- Job: the upper outer surface of a drone's detachable left wing, from x 320.2 at the root to x 1,510, where a tip plugs in.
- Datum: x from the aircraft's centreline, y aft, z up from the chord plane; mm.
- Sections (x: leading edge, trailing edge, thickness): 322: 60, 606, 62, with a 14 mm hump added on top; 800: 219, 499, 34; 1,200: 375, 603, 23; 1,500: 528, 681, 14.
- Lower skin: bonded along z 0. A 2 mm stiffening layer and the ribs are bonded inside.
- Two boom sockets come flush through the surface: x 458 to 502, y 60 to 196 and y 362 to 580.
- Fin: 4 mm thick, against the root from y 414 aft.
- Elevon: x 1,023 to 1,509, hinge line from y 501, swept 14.5°; it must swing freely.
- Air load about 0.5 kPa; sun, rain, 45 °C.
- Need: 100 a year.

The skin is a large, gently curved cover whose stiffness comes from the layer bonded inside. Mass matters most. At 0.5 mm of ASA it weighs about 170 g, and every further half millimetre would add as much again. Vacuum forming suits this open shape and needs one simple tool.

The edge is trimmed 0.08 mm short of the chord plane, which leaves half of the glue line to the lower skin.

Everything that breaks the surface is routed afterwards. The two socket openings are 0.15 mm larger than the sockets all round, for glue. The root is notched to x 324.2 from y 412, so the fin lies in the joint with 2 mm free ahead of it.

Behind the elevon's hinge line the skin is cut away entirely. The cut runs parallel to the hinge and 1.2 mm ahead of it, so the flap can swing without touching. Its inside corner has a 1.5 mm radius, which suits a router and avoids a sharp notch in thin plastic.

The model, in build123d:

```python
"""Left top skin."""

import math
from functools import cache
from build123d import *

SIDES = (1, -1)  # left, right
BOND, SEAM = 0.15, 0.08  # glue line, and how far each skin stops short of the chord plane to leave one
PLAN = [(0, 22, 682, 76, 18), (160, 31, 664, 73, 17), (322, 60, 606, 62, 14), (480, 103, 539, 45, 8), (600, 145, 501, 40, 4), (700, 181, 488, 37, 1.5), (800, 219, 499, 34, 0),
        (1000, 297, 551, 29, 0), (1200, 375, 603, 23, 0), (1300, 415, 629, 20, 0), (1400, 465, 655, 17, 0), (1500, 528, 681, 14, 0), (1600, 604, 706, 9, 0)]
CAMBER = 0.17  # of the thickness, well forward as a tailless wing needs it
SKIN = 0.5
KNOTS = [0, 0.04, 0.09, 0.15, 0.22, 0.3, 0.4, 0.5, 0.6, 0.7, 0.8, 0.9, 1]  # roots of the chord fractions that a section runs through
STATION_STEP = 40
JOINT_X, JOINT_GAP = 320, 0.2
WING_X = JOINT_X + JOINT_GAP
TIP_X = 1510
TRIM_R = 1.5  # inside corners of routed openings
ROOT_BAY = (338, 444, 165, 255)  # a hatch's opening, in the lower skin only
BUTTON_OFF = 4.5
DETENT_OFF = 5.5
DETENT_D = 2.5
ROOT_BUTTON_X = (356, 426)
PLY, ROOT_PLY, THICK_PLY = 3, 4, 6
FIN_T, FIN_Y = 4, 414
ELEVON_X, HINGE_Y, HINGE_SWEEP = (1023, 1509), 501, 14.5
HINGE_GAP = 1.2
SERVO_BAY = (1082, 1138, 402, 477)
BOOM_X = 480
SOCKET_W = 44
SOCKET_R = 4
FRONT_SOCKET_END = 196
REAR_SOCKET_END = 362
M3 = 3.4
ROOT_X = WING_X + FIN_T
BOOM_RIB_OFF = SOCKET_W / 2 + BOND + THICK_PLY / 2
RIB_X = {"Wing root rib": ROOT_X + ROOT_PLY / 2, "Inner boom rib": BOOM_X - BOOM_RIB_OFF, "Outer boom rib": BOOM_X + BOOM_RIB_OFF, "Joiner rib": 600, "Kink rib": 740, "Mid rib": 880,
         "Elevon rib": 1019.5, "Servo rib": 1146, "Outer rib": 1240, "Tip rib": 1370}


def cos(degrees):
    return math.cos(math.radians(degrees))


def tan(degrees):
    return math.tan(math.radians(degrees))


@cache
def station(x):
    """Leading edge, trailing edge, thickness and hump at x, on a fair curve through PLAN."""
    rows, x = [(-PLAN[1][0], *PLAN[1][1:]), *PLAN], abs(x)
    k = max(i for i in range(1, len(rows) - 1) if rows[i][0] <= x)

    def slope(i, n):
        a, b, c = rows[i - 1], rows[i], rows[min(i + 1, len(rows) - 1)]
        before = (b[n] - a[n]) / (b[0] - a[0])
        return before if c is b else (before * (c[0] - b[0]) + (c[n] - b[n]) / (c[0] - b[0]) * (b[0] - a[0])) / (c[0] - a[0])

    h = rows[k + 1][0] - rows[k][0]
    t = (x - rows[k][0]) / h
    return tuple((1 + 2 * t) * (1 - t) ** 2 * rows[k][n] + t * (1 - t) ** 2 * h * slope(k, n) + t * t * (3 - 2 * t) * rows[k + 1][n] + t * t * (t - 1) * h * slope(k + 1, n) for n in (1, 2, 3, 4))


def contour(x, u, side, inset=0):
    """y and z of the upper (side 1) or lower face at the chord fraction u squared, inset under it. NACA four-digit thickness."""
    lead, trail, thick, hump = station(x)

    def outer(u):
        s = u * u
        half = 5 * thick * (0.2969 * u - 0.126 * s - 0.3516 * s**2 + 0.2843 * s**3 - 0.1036 * s**4) + SKIN * s + (side > 0) * hump * 4.2 * u * (1 - s) ** 3
        return lead + (trail - SKIN - lead) * s, side * half + CAMBER * thick * 256 / 27 * s * (1 - s) ** 3

    (y, z), (ya, za), (yb, zb) = outer(u), outer(u - 1e-4), outer(u + 1e-4)
    step = math.hypot(yb - ya, zb - za)
    return y + side * inset * (zb - za) / step, z - side * inset * (yb - ya) / step


def knot_at(x, y, side, inset=0):
    low, high = 0, 1
    for _ in range(30):
        middle = (low + high) / 2
        low, high = (middle, high) if contour(x, middle, side, inset)[0] < y else (low, middle)
    return low


def height(x, y, side, inset=0):
    return contour(x, knot_at(x, y, side, inset), side, inset)[1]


def on_skin(x, y, side=-1, inset=0):
    """The plane that touches a skin at x, y; its z points out of the wing."""
    normal = Vector(height(x - 1, y, side) - height(x + 1, y, side), height(x, y - 1, side) - height(x, y + 1, side), 2).normalized() * side
    return Plane(Vector(x, y, height(x, y, side)) - normal * inset, Vector(normal.Z, 0, -normal.X) * side, normal)


def stations(x0, x1):
    count = max(round((x1 - x0) / STATION_STEP), 3)
    return [x0 + (x1 - x0) * k / count for k in range(count + 1)]


def face_line(x, side, inset=0, end=None):
    """One face of the section at x, from the leading edge to y = end or to the trailing edge."""
    last = knot_at(x, end, side, inset) if end else 1
    points = [Vector(x, *contour(x, u * last, side, inset)) for u in KNOTS]
    if inset == SKIN and not end:
        points[-1] = Vector(x, station(x)[1] - SKIN, 0)
    return Edge.make_spline(points, parameters=KNOTS)


def skin_section(x, side):
    outer, inner, tail = face_line(x, side), face_line(x, side, SKIN), Vector(x, station(x)[1], 0)
    return Face(Wire([outer, Edge.make_line(outer @ 1, tail), Edge.make_line(tail, inner @ 1), inner, Edge.make_line(inner @ 0, outer @ 0)]))


def middle(bay):
    return (bay[0] + bay[1]) / 2, (bay[2] + bay[3]) / 2


def outline(*bays, by=0, radius=TRIM_R):
    """The plan of one or more joined rectangles, grown by a margin, with round corners."""
    with BuildSketch() as plan:
        for bay in bays:
            with Locations(middle(bay)):
                Rectangle(bay[1] - bay[0] + 2 * by, bay[3] - bay[2] + 2 * by)
        fillet(plan.vertices(), radius)
    return plan.sketch


def through(plan):
    """A prism through the whole wing."""
    with BuildPart() as prism:
        extrude(plan, amount=100, both=True)
    return prism.part


def hinge_y(x, ahead=0):
    return HINGE_Y + (x - ELEVON_X[0]) * tan(HINGE_SWEEP) - ahead / cos(HINGE_SWEEP)


FRONT_PATCH = (BOOM_X - SOCKET_W / 2, BOOM_X + SOCKET_W / 2, 60, FRONT_SOCKET_END)
REAR_PATCH = (BOOM_X - SOCKET_W / 2, BOOM_X + SOCKET_W / 2, REAR_SOCKET_END, 580)
FIN_NOTCH = (JOINT_X - 10, ROOT_X, FIN_Y - 2, 640)
ELEVON_CUT = [(x, y) for x in [RIB_X["Elevon rib"] + PLY / 2] for y in (720, hinge_y(x, HINGE_GAP))] + [(TIP_X + 10, hinge_y(TIP_X + 10, HINGE_GAP)), (TIP_X + 10, 720)]


def button_spots(bay, xs):
    return [(x, y) for y in (bay[2] - BUTTON_OFF, bay[3] + BUTTON_OFF) for x in xs]


ROOT_BUTTONS = button_spots(ROOT_BAY, ROOT_BUTTON_X)


def detents(buttons):
    return [(x + s * DETENT_OFF, y) for x, y in buttons for s in SIDES]


def button_holes(buttons):
    """In the lower skin only: holes for the turn buttons that hold its hatch, one for each screw and two beside it for the button's detents"""
    return [Solid.make_cylinder(diameter / 2, 8, on_skin(*spot, inset=4)) for spots, diameter in ((buttons, M3), (detents(buttons), DETENT_D)) for spot in spots]


def servo_opening():
    return outline(SERVO_BAY, by=BOND, radius=SOCKET_R + BOND)


def wing_notches():
    """What both skins of a wing lose: the room of the boom sockets, the fin and the elevon."""
    with BuildSketch() as elevon:
        Polygon(*ELEVON_CUT, align=None)
        fillet(elevon.vertices(), TRIM_R)
    return [*(outline(patch, by=BOND, radius=SOCKET_R + BOND) for patch in (FRONT_PATCH, REAR_PATCH)), outline(FIN_NOTCH), elevon.sketch]


def skin_blank(x0, x1, side):
    with BuildPart() as blank:
        loft([skin_section(x, side) for x in stations(x0, x1)])
        split(bisect_by=Plane((0, 0, side * SEAM), z_dir=(0, 0, side)))
    return blank.part


@cache
def wing_skin(side):
    with BuildPart() as skin:
        add(skin_blank(WING_X, TIP_X, side))
        add([through(plan) for plan in wing_notches()], mode=Mode.SUBTRACT)
        if side < 0:
            add([through(servo_opening()), through(outline(ROOT_BAY)), *button_holes(ROOT_BUTTONS)], mode=Mode.SUBTRACT)
    return skin.part


result = wing_skin(1)
```
